Each of a sweeper's two bumper struts slides 40 mm into a guide on the frame's low front bar. Design that guide. Distances are from the bar's front face, forward positive.

- Bar: steel tube, 20 deep and 40 high, with a 25 mm hole right through.
- Strut: 17.9 mm shaft. Its rear collar, 21.7 across and 8 long, rests with its front at -14 and must be stopped there.
- A plastic bush, 22.08 across and 24 long, guides the shaft; its flange seats at 40.
- Behind the collar, a spring pushes from a plug, 21.9 across and 14 long. It reaches into a 13 mm bore, 95 deep, in the strut's rear end, and goes right into it when the collar meets the plug. The plug's front is at -62, and a 5 mm cross pin holds it.
- Worst load: the machine drives on against a wall, and one strut passes 1.23 kN to the plug.
- Knocks come from the side too. Road spray.
- 400 a year.

Guide, stop and spring housing share one axis, so one turned piece holds them all. Thick S235 tube, 27 mm outside and 19 inside, already has the narrowest bore and saves most of the drilling. It is bored from both ends, welded through the bar and powder coated. The weld at the bar's rear face draws in the thin wall where the collar slides, so the rear bore is reamed to 22 again before coating. Both ends are plugged for the coating, as 0.07 mm of powder a side would leave only 21.86 mm for the 21.9 mm plug; the bare rear bore is then greased against the spray.

The rear 76 mm are turned to 24.8 for the bar's hole, and the 27 mm front part makes a shoulder against its face. In front, a 22 mm pocket, 25 deep, takes the pressed-in bush. Behind, a 22 mm bore guides the collar. The 19 mm bore left between them is the collar's stop, at -14.

Bush and collar hold the strut at two places about 46 mm apart when it is out, and further apart as it goes in, so a knock from the side does not cock it.

The cross hole lies at -69, in the plug's middle. There the wall is 1.4 mm, and 1.23 kN on two holes of 5 × 1.4 mm gives 88 MPa.

CAD program (build123d, mm):

```python
"""Bumper boss. A cylinder through the low bar: the strut slides in a bush at its mouth, and by its collar in the greased bore behind."""

import math
from build123d import *

LEFT, RIGHT = SIDES = (-1, 1)
PITCH = {3: 0.5, 4: 0.7, 5: 0.8, 6: 1, 8: 1.25, 10: 1.5, 16: 2}
TAP_DRILL = {3: 2.5, 4: 3.3, 5: 4.2, 6: 5, 8: 6.8, 10: 8.5}
BOSS_L = 40
BUMPER_TRAVEL = 40
STRUT_BORE = (13, 95)
BUMPER_PIN_D = 5
PLUG_L = 14
MOUNT_STUD = (6, 8)
CHAMFER = 0.5
BUMPER_STRUT = dict(start=-22, outside=[(21.7, -14), (17.9, 95)], taps={1: (MOUNT_STUD[0], MOUNT_STUD[1] + 2)}, hollow=STRUT_BORE)
PLUG_Z = BUMPER_STRUT["start"] - BUMPER_TRAVEL
BUMPER_BOSS = dict(start=PLUG_Z - PLUG_L, outside=[(24.8, 0), (27, BOSS_L)], inside=[(22, -14), (19, BOSS_L - 25), (22, BOSS_L)])


def at(x, y, z, way=(0, 0, 1), turn=0):
    """A place whose z axis points along way."""
    way = Vector(way).normalized()
    across = Vector(0, 1, 0) if abs(way.X) > 0.7 else Vector(1, 0, 0)
    return Plane((x, y, z), across - way * across.dot(way), way).location * Rot(0, 0, turn)


def steps_of(start, steps, inward=1):
    """The (radius, z) line of a row of turned steps, with a chamfer on each corner that stands out."""
    line, radii = [], [-math.inf * inward, *(d / 2 for d, _ in steps), -math.inf * inward]
    for k, (z0, z1) in enumerate(zip([start, *(z for _, z in steps)], (z for _, z in steps)), 1):
        r = radii[k]
        low, high = (min(CHAMFER, (r - radii[k + side]) * inward) for side in SIDES)
        line += [(r - low * inward, z0), (r, z0 + low)] if low > 0 else [(r, z0)]
        line += [(r, z1 - high), (r - high * inward, z1)] if high > 0 else [(r, z1)]
    return [b for a, b in zip([None, *line], line) if not a or math.dist(a, b) > 1e-6]


def turned(start, outside, inside=(), taps=None, grooves=(), thread=None, root=None, hollow=None):
    """A piece revolved about z, with its grooves and tapped ends."""
    end = outside[-1][1]
    with BuildPart() as piece:
        with BuildSketch(Plane.XZ) as section:
            Polygon(*steps_of(start, outside), *(steps_of(start, inside, -1)[::-1] or [(0, end), (0, start)]), align=None)
            if root:
                fillet(section.vertices().filter_by(lambda v: abs(v.Y - root[0]) < 0.01).sort_by(Axis.X)[0], root[1])
            for diameter, z0, z1 in grooves:
                with Locations((diameter / 2, z0)):
                    Rectangle(10, z1 - z0, align=Align.MIN, mode=Mode.SUBTRACT)
            if hollow:
                radius, floor = hollow[0] / 2, start + hollow[1]
                Polygon((0, start), (radius, start), (radius, floor), (0, floor + 0.6 * radius), align=None, mode=Mode.SUBTRACT)
        revolve()
        for way, (size, depth) in (taps or {}).items():
            core, drilled = TAP_DRILL[size] / 2, depth + 3 * PITCH[size]
            with BuildSketch(Plane.XZ):
                Polygon(*[(r, (end if way > 0 else start) - way * z) for r, z in ((0, 0), (size / 2, 0), (size / 2, depth), (core, depth), (core, drilled), (0, drilled + 0.6 * core))], align=None)
            revolve(mode=Mode.SUBTRACT)
    return piece.part


sizes = BUMPER_BOSS
diameter = BUMPER_PIN_D
z = PLUG_Z - PLUG_L / 2

with BuildPart() as piece:
    add(turned(**sizes))
    with Locations(at(0, 0, z, (0, 1, 0))):
        Hole(diameter / 2, 20)

result = piece.part
```
